- Top of the case of a pump power controller. It lifts off for board changes while the side panels stay on, and they come off without it.
- Datum: x from the centreline, y back from the case's front, z up from the bench.
- Two side rails have their outer faces at x = ±96.8, with M3 threads at y = 26, 148, 270 and 392, z = 114.
- The end walls are at y = 0 and 402. Their tabs, topped at z = 122.8, have M3 threads at (0, 10) and (-48, 391).
- The side panels' outer faces are at x = ±98 and their top edges at z = 104.2. The rails back the seam.
- With its feet off, the case passes a rack cut-out reaching x = ±101.5 and from z = 9 to z = 125, screw heads included. The lowest heads, under the floor, reach down to z = 10.9.
- A fan at the rear draws 5 l/s of cooling air in through this part, at 1.2 m/s at most.
- Room air, 0 to 40 °C; IP20.
- The case holds 230 V mains wiring. The end walls are part of its earthed chassis, which is painted too.
- 1,500 a year.

The cover has to close the top, admit air and come off alone. It is one sheet of 1.2 mm steel, laser-cut flat, folded along both sides and powder coated.

- **Skirts:** they end at z = 104.5, 0.3 mm above the side panels. Nothing overlaps, so either piece comes off first.
- **Height:** the top face at z = 124 leaves 1 mm under the rack cut-out. Even low-headed screws stand 1.9 mm high, to z = 125.9, so the case must slide in about 1.4 mm low. From lowest to highest head it takes 115 mm of the 116 mm opening. The rack shelf that it stands on must lie low enough for this. Once the front screw is behind the rack panel, the case is raised into place and packed up from the shelf.
- **Air:** 72 slots of 20 x 3.2 mm give 72 x 61.8 = 4,450 mm², so 5 l/s enters at 1.1 m/s. They all lie in the first 74 mm, and the air then sweeps the boards on its way to the rear fan. A finger cannot enter 3.2 mm.
- **Webs:** 2 mm between slot ends and 3.8 mm between slots, both wider than the sheet is thick.
- **Screw holes:** 4 mm for M3. The 0.5 mm of play each way takes up bending errors between the skirts, rails and end walls.
- **Earth:** powder coated all over, the cover would have no sure contact with the earthed end walls, and a loose mains wire could make it live. So a patch of the inner face over each tab is masked from the paint, 24 mm wide about the top hole and 20 mm in from the cover's end. With a patch smaller than the tab, the paint round it would hold the bare metal apart. The contact needs the tabs bare on top too, over their full 20 mm of width and up to 18 mm in from the cover's end, and this is asked of the chassis's designer. The two top screws then press steel on steel, and a film of contact grease keeps it from rusting.

CAD program (CadQuery, mm):

```python
"""Cover."""

import cadquery as cq

T, R = 1.2, 1.2  # sheet, inside bend radius
HALF = 98
LENGTH = 403
TOP = 124
SKIRT = 104.5
LOOSE3 = 4
TOP_SCREWS = [(0, 10), (-48, 391)]  # for earth, mask the inner face here from paint: 24 wide, 20 in from the end
SCREW_Y = [26 + 122 * i for i in range(4)]
COVER_Z = 114
COVER_SCREWS = [(y, COVER_Z) for y in SCREW_Y]
SLOT_L, SLOT_W, SLOT_PITCH, SLOT_ROW = 20, 3.2, 7, 22
TOP_VENT_Y, TOP_VENTS = 44, (8, 9)

# bent sheet, open below and at both ends
cover = (
    cq.Workplane("XY", origin=(0, 0, SKIRT))
    .box(2 * HALF, LENGTH, TOP - SKIRT, centered=(True, False, False))
    .edges("|Y and >Z")
    .fillet(R + T)
    .faces("<Z or <Y or >Y")
    .shell(-T)
)

# top vents
cover = (
    cover.copyWorkplane(cq.Workplane("XY", origin=(0, TOP_VENT_Y, TOP)))
    .rarray(SLOT_ROW, SLOT_PITCH, *TOP_VENTS)
    .slot2D(SLOT_L, SLOT_W)
    .cutBlind(-T)
)

# screw holes, through both sides and the top
cover = (
    cover.copyWorkplane(cq.Workplane("YZ", origin=(HALF, 0, 0)))
    .pushPoints(COVER_SCREWS)
    .hole(LOOSE3)
    .copyWorkplane(cq.Workplane("XY", origin=(0, 0, TOP)))
    .pushPoints(TOP_SCREWS)
    .hole(LOOSE3)
)

result = cover
```
